- Carries one gel card in a centrifuge at 990 rpm and swings out by 90° as it spins. There are twelve in a rotor, so 3,600 a year.
- Card: a head 70 x 9 mm rests on its shoulder; the body below is 66 x 4.5 and 39 long. It weighs 10 g and is lowered in from above by a gripper.
- Datum: the swing axis, at radius 67 and tangential to the rotor. The card's long side lies along the radius, with its shoulder 4 above the axis.
- The rotor's slot is 9.6 wide there. Open-topped seats for the axis are 4.2 wide and keep that width for 8.7 to each side of the slot's middle. A cap screwed on the rotor, 2.2 above the axis, shuts them once the holders are in; its own slots are 12.4 wide.
- Room: a bowl wall 59 outward from the axis, its floor 66 below, a lid 43 above.
- Saline and blood may drip on it.

At 3,600 a year a mould pays. Glass-filled nylon keeps the trunnions stiff under steady load. The mould parts through the trunnions, and the body tapers away from them by 0.6° both up and down.

The body is 71 x 9 x 42 mm, which leaves 0.3 at each side in the slot. Its lower corner lies 52 from the axis and so passes the bowl with 7 to spare.

The pocket narrows from 67.4 x 5.6 to about 66.6 x 4.8, so the card centres itself as it sinks. It is 39.8 deep: the card hangs on its shoulder and not on its foot. A funnel 1.1 wide helps the gripper and leaves a rim of about 0.5 as the seat.

Holder and card weigh about 25 g and pull with 0.025 x 103.7² x 0.085 = 23 N. On each 4 mm trunnion, 11.5 N at 2.2 mm give about 4 MPa.

CAD program (build123d, mm):

```python
"""Card holder. It swings about y on two trunnions; x is radial."""

from build123d import *

TRUNNION = (4, 8.5)
HOLDER, HOLDER_LIP, HOLDER_POCKET, HOLDER_DRAFT, HOLDER_FUNNEL = (71, 9, 42), 4, (67.4, 5.6, 39.8), 0.6, (1.1, 25)
Y = Vector(0, 1, 0)
Z = Vector(0, 0, 1)
CUT = Mode.SUBTRACT


def at(origin, z=Z, x=None):
    return Plane(origin=origin, z_dir=z, x_dir=x).location


def level(z):
    return Plane.XY.offset(z)


def rod(start, way, d, length, mode=Mode.ADD):
    with Locations(at(start, way)):
        Cylinder(d / 2, length, align=(Align.CENTER, Align.CENTER, Align.MIN), mode=mode)


with BuildPart() as holder:
    for amount in (HOLDER_LIP, HOLDER_LIP - HOLDER[2]):
        with BuildSketch():
            SlotOverall(*HOLDER[:2])
        extrude(amount=amount, taper=HOLDER_DRAFT)
    rod((0, -TRUNNION[1], 0), Y, TRUNNION[0], 2 * TRUNNION[1])
    with BuildSketch(level(HOLDER_LIP)):
        SlotOverall(*HOLDER_POCKET[:2])
    extrude(amount=-HOLDER_POCKET[2], taper=HOLDER_DRAFT, mode=CUT)
    with BuildSketch(level(HOLDER_LIP)):  # lead-in
        SlotOverall(HOLDER_POCKET[0] + 2 * HOLDER_FUNNEL[0], HOLDER_POCKET[1] + 2 * HOLDER_FUNNEL[0])
    extrude(amount=-HOLDER_LIP, taper=HOLDER_FUNNEL[1], mode=CUT)

result = holder.part
```
